- Carries computer, radio and a sensor head on a robot's upper arm; its own mass loads the shoulder.
- Datum: x from the robot's centre plane, y along the arm from the shoulder's axis.
- Two brackets under it, at y = 170 and 320, each with M4 threads at x = 4, 60 and 128.
- Computer on top, 146 × 100 mm, 380 g, centred at (65, 102), through-holes 132 × 86 mm apart. Radio underneath, 220 g, with M3 threads at the same four points.
- Pan servo at (48, 268), M3 at x ±14, y +4 and −42 from there; it carries 0.9 kg. Its cover: M3 at (−34, −40) and (34, 10) from there.
- M3 pairs 16 mm apart: gas sensor (−8, 226) and camera post (−14, 198) along x, junction box (72, 193) along y.
- Shocks of 10 g. 2 a year.

Everything here screws down on one level, so a flat plate is enough: 3.04 mm 6061-T6, laser-cut with all its holes, edges broken afterwards. It measures 172 × 284 mm, from y = 44 to 328.

The computer's four screws run on through the plate into the radio, so one set of holes holds both. Together they overhang the first bracket on the shoulder's side. A 116 × 76 mm window under the computer and a 36 × 116 mm one beside the servo save about 106 g.

The weak place is beside the first window, where 56 mm of width remains. Half of the two units' weight, with their small attachments, is about 3.5 N at 81 mm: 0.28 N m, or 3 MPa. At 10 g it is near 33 MPa, far below yield.

The heavy head stands between the two brackets, where the plate is held on both sides.

The part in build123d (millimetres):

```python
"""Shelf."""

from build123d import *

BOTH = (1, -1)
SHEET = 3.04
CLEAR = {3: 3.4, 4: 4.5, 5: 5.5, 6: 6.6, 8: 9.0}
SERVO_BACK = [(x, y) for x in (-14, 14) for y in (4, -42)]
SHELF_XS = (-28, 144)
SHELF_YS = (44, 328)
SADDLE_YS = (170, 320)
SADDLE_SCREWS = (4, 60, 128)
COMPUTER_AT = (65, 102)
COMPUTER_SCREWS = [(x, y) for x in (-66, 66) for y in (-43, 43)]
GAS_AT = (-8, 226)
SIDE_CAMERA_AT = (-14, 198)
SHELF_JUNCTION_AT = (72, 193)
PAN_AT = (48, 268)
PAN_COVER_SCREWS = [(-34, -40), (34, 10)]


def shifted(points, by):
    return [(x + by[0], y + by[1]) for x, y in points]


CAMERA_HOLES = 16
PAIR = [(s * CAMERA_HOLES / 2, 0) for s in BOTH]
SHELF_POINTS = [(x, y) for x in SADDLE_SCREWS for y in SADDLE_YS]
UNDER_SHELF = shifted(SERVO_BACK + PAN_COVER_SCREWS, PAN_AT) + shifted(PAIR, GAS_AT) + shifted(PAIR, SIDE_CAMERA_AT) + shifted([p[::-1] for p in PAIR], SHELF_JUNCTION_AT)

with BuildPart() as shelf:
    with BuildSketch():
        with Locations((sum(SHELF_XS) / 2, sum(SHELF_YS) / 2)):
            RectangleRounded(SHELF_XS[1] - SHELF_XS[0], SHELF_YS[1] - SHELF_YS[0], 8)
        with Locations(COMPUTER_AT):
            RectangleRounded(116, 76, 8, mode=Mode.SUBTRACT)
        with Locations((114, 246)):
            RectangleRounded(36, 116, 8, mode=Mode.SUBTRACT)
        with Locations(*SHELF_POINTS):
            Circle(CLEAR[4] / 2, mode=Mode.SUBTRACT)
        with Locations(*shifted(COMPUTER_SCREWS, COMPUTER_AT), *UNDER_SHELF):
            Circle(CLEAR[3] / 2, mode=Mode.SUBTRACT)
    extrude(amount=SHEET)

result = shelf.part
```
